Sheet-metal carriers on a drone's landing gear are held to round carbon tubes that may not be drilled at those places. This part sits between tube and sheet.
- Tube: 20 mm, ground.
- The sheet is 2 mm thick and lies 12 mm from the tube's axis. M3 × 6 screws pass through it, 13.5 mm to each side of the axis.
- On the tube's far side a matching half, also 12 mm high from the axis, brings M3 × 18 screws on the same two lines. Their heads lie on its outer face.
- The two halves must grip before they touch.
- Worst load: 48 N on each, when the aircraft lands hard with its battery.
- Yearly need: 600.

Both sets of screws arrive on the same lines from opposite sides, so I tap two M3 holes right through and let them share the thread. The sheet's screws reach 4 mm in. The long ones pass 11.5 mm of the other half and a 1 mm gap, then enter 5.5 mm. The thread is 11.5 mm long, so 2 mm stays free between their ends.

It is milled from 6061: a block 34 mm long and 6 mm wide with a half-round seat of 20.02 mm, so it bears along the ground tube instead of on two edges. Its joint face stops 0.5 mm short of the axis; with the same on the other half, the pair stands 1 mm apart and grips.

At 34 mm long, 2 mm of metal remains on both sides of each thread, toward the seat and toward the end. The seat's crown is 2 mm thick, and the sheet backs it. 48 N is small for two M3 screws.

The part in build123d (millimetres):

```python
"""Tube saddle."""

from collections import namedtuple
from functools import cache
from build123d import *

Bore = namedtuple("Bore", "at into d depth kind", defaults=["drill"])
DOWN = (0, 0, -1)
SIDES = (1, -1)
LEAD_IN = 0.4
CLAMP_GAP = 0.5
LEG_D = 20
CLAMP_HALF, CLAMP_PITCH, CLAMP_LENGTH, CLAMP_W = 12, 27, 34, 6


def cut_holes(holes):
    """Takes the holes out of the part that is being built; seats get a lead-in."""
    add([Solid.make_cylinder(h.d / 2, h.depth, Plane(h.at, z_dir=h.into)) for h in holes], mode=Mode.SUBTRACT)
    for h in holes:
        ends = [Plane(h.at, z_dir=h.into), Plane(Vector(h.at) + Vector(h.into) * h.depth, z_dir=-Vector(h.into))]
        for mouth in ends[:{"bore": 1, "ream": 2}.get(h.kind, 0)]:
            add(Solid.make_cone(h.d / 2 + LEAD_IN, h.d / 2 - LEAD_IN, 2 * LEAD_IN, mouth), mode=Mode.SUBTRACT)


def clamp_holes(xs, d, kind):
    return [Bore((x, side * CLAMP_PITCH / 2, CLAMP_HALF), DOWN, d, CLAMP_HALF - CLAMP_GAP, kind) for x in xs for side in SIDES]


TUBE_SADDLE_HOLES = clamp_holes([0], 3, "tap")


def clamp_half(width, holes):
    """Half of a split clamp for 20 mm tube along x; a pair stands 1 mm apart."""
    with BuildPart() as part:
        with BuildSketch(Plane.YZ):
            with Locations((0, CLAMP_GAP)):
                Rectangle(CLAMP_LENGTH, CLAMP_HALF - CLAMP_GAP, align=(Align.CENTER, Align.MIN))
            Circle(LEG_D / 2 + 0.01, mode=Mode.SUBTRACT)
        extrude(amount=width / 2, both=True)
        cut_holes(holes)
    return part.part


@cache
def make_tube_saddle():
    return clamp_half(CLAMP_W, TUBE_SADDLE_HOLES)


result = make_tube_saddle()
```
